One bonding piece is to serve two places on a drone, so that the workshop stocks a single size.

Place one: a flight controller, 50 x 81.5 mm, on its carrier plate. The carrier has a clear middle strip about 19 mm wide, and slots whose inner edges lie 27.2 mm either side of the centre. The controller must not rock on its carrier, as it holds motion sensors. It weighs about 45 g with its buzzer.

Place two: a battery protection board, 70 x 48 mm, under a frame tab 56 mm wide. Ties carry the weight there; the piece only stops the board from shifting. Space below the frame is short, so every millimetre counts.

Each aircraft takes two, so 20 a year. Dry use.

Both places want a bond with little height and little give, so the pad is adhesive foam only 1 mm thick. That still evens out small steps in the faces. Screws would need holes in a bought case and a bought board.

At 20 mm wide it fills the carrier's clear strip and laps the openings beside it by under 1 mm. At 50 mm long it ends 2.2 mm short of the slots. Turned across the frame tab, the same 50 mm fit within its 56.

The area is about 1,000 mm². Even at ten times its weight the controller pulls with 4.4 N, or 0.004 MPa, which is little for such adhesive. It is cut by laser, with corners of 2 mm radius against peeling.

The part in FreeCAD (millimetres):

```python
"""Thin pad."""

import FreeCAD as App
import Part
from FreeCAD import Vector

THIN_TAPE = 1
THIN_PAD = (20, 50, THIN_TAPE)
PAD_CORNER = 2


def foam_pad(width, length, thickness):
    pad = Part.makeBox(width, length, thickness, Vector(-width / 2, -length / 2, 0))
    corners = [
        e for e in pad.Edges
        if abs(e.Vertexes[0].Z - e.Vertexes[-1].Z) > thickness / 2
    ]
    return pad.makeFillet(PAD_CORNER, corners)


result = foam_pad(*THIN_PAD)
Part.show(result)
```
